A throwaway 1 mL syringe needs a rod that pushes and pulls its rubber stopper by thumb and fingers. Positions are measured from the stopper's rear face, forwards positive, with the syringe empty.

- Stopper socket: throat 2.0 mm across from 0 to 2.5, flared at its mouth; chamber 2.8 mm from 2.5 to 4.4, narrowing to 1.6 mm at 5.5; end wall at 5.65. The stopper stretches to go on.
- Barrel: 4.7 mm bore, mouth at -69.3. A ring with a 4.5 +0.045/-0.03 mm opening starts at -64.8; its front face rises 0.1 mm over 0.5 mm.
- The ring must always catch the rod, after 60.5 mm of travel or more. Full dose is at 57.6 mm.
- Air behind the stopper must escape.
- 8 mm of finger room behind the mouth; nothing behind -93.
- Push 50 N, pull 15 N.
- Ethylene oxide at 55 °C.
- 20 million a year, at low cost.

Low cost and 20 million a year call for one injection moulding, in medical polypropylene. The shaft is a cross of 1.8 mm ribs, which cools faster than a solid rod and lets air out along four flutes. At 4.2 to 4.3 mm across, it passes the ring freely.

A 4.6 mm disc backs the stopper. Held to +0.055/-0.02 mm, it overlaps the ring by at least 0.035 mm and meets it after 64.0 mm. In front, a 2.0 mm neck and a 2.8 mm head fill the socket, and the head's cone opens the throat. The head ends 0.15 mm short of the end wall, for the gate mark.

The thumb pad leaves 10.7 mm for fingers. The 15 N pull is untested.

The mould parts through one pair of ribs, and the other pair has 1° of draft.

The 50 N push on a full syringe sets the ribs' thickness. With 68.3 mm exposed and the pad steadied, a rod with 1.2 mm ribs bows near 44 N, 6 N short. Ribs of 1.8 mm raise the section's second moment from about 7.8 to 11.7 mm⁴, and so the limit to 44 × 11.7 / 7.8 = 66 N. They cost about 0.2 g more plastic and a longer cooling time.

The part in build123d (millimetres):

```python
"""Plunger rod, along X, forwards positive. The stopper's rear face is at x = -5.9, so brief position = x + 5.9."""

from build123d import *

BLEND_R, EDGE_R, SMALL_R = 0.5, 0.25, 0.15
STOPPER_L = 5.9
PAD_X, PAD_D, PAD_T, PAD_RIM_T, PAD_CROWN = -87.3, 8.8, 1.4, 1, 0.1
RIB_SPAN_REAR, RIB_SPAN_FRONT, RIB_T, RIB_DRAFT = 4.3, 4.2, 1.8, 1  # thick enough not to bow when a full syringe is pushed
DISC_D, DISC_T = 4.6, 1  # backs the stopper, and meets the retaining ring
NECK_D, NECK_L = 2, 2.5  # fills the socket's throat
HEAD_D, HEAD_TIP_D, HEAD_L, HEAD_LAND = 2.8, 1.6, 3, 1.9  # holds the stopper; its cone opens the socket
DISC_X = -STOPPER_L - DISC_T
HEAD_X = -STOPPER_L + NECK_L


def corners(sketch, *points):
    """The vertices of a sketch that lie at these points."""
    return [sketch.vertices().sort_by_distance((*p, 0))[0] for p in points]


def head_outline():
    """Half section of the rod's head, from its tip to the neck; the stopper's socket follows it."""
    return [(HEAD_X + HEAD_L, HEAD_TIP_D / 2), (HEAD_X + HEAD_LAND, HEAD_D / 2), (HEAD_X, HEAD_D / 2), (HEAD_X, NECK_D / 2)]


shaft_x = PAD_X + PAD_T
with BuildPart() as rod:
    # Head, neck, disc, tapered shaft and thumb pad
    head, neck_root, pad_root = head_outline(), (-STOPPER_L, NECK_D / 2), (shaft_x, RIB_SPAN_REAR / 2)
    rim = (PAD_X + PAD_CROWN + PAD_RIM_T, PAD_D / 2), (PAD_X + PAD_CROWN, PAD_D / 2)
    with BuildSketch() as outline:
        Polygon((PAD_X, 0), (HEAD_X + HEAD_L, 0), *head, neck_root, (-STOPPER_L, DISC_D / 2), (DISC_X, DISC_D / 2),
                (DISC_X, RIB_SPAN_FRONT / 2), pad_root, *rim, align=None)
        fillet(corners(outline, pad_root, *rim), BLEND_R)
        fillet(corners(outline, *head[1:], neck_root), SMALL_R)
    revolve(axis=Axis.X)

    # Four flutes leave a cross of ribs, and vent the bore behind the stopper
    with BuildPart(mode=Mode.SUBTRACT) as flutes:
        with BuildSketch(Plane.XY.offset(RIB_SPAN_REAR / 2 + BLEND_R)):
            with Locations((shaft_x, RIB_T / 2)):
                Rectangle(DISC_X - shaft_x, RIB_SPAN_REAR, align=Align.MIN)
        extrude(amount=-(RIB_SPAN_REAR - RIB_T) / 2 - BLEND_R, taper=RIB_DRAFT)
        fillet(flutes.edges().filter_by(Axis.X).group_by(Axis.Z)[0].sort_by(Axis.Y)[0], EDGE_R)
        mirror(about=Plane.XZ)
        mirror(about=Plane.XY)

result = rod.part
```
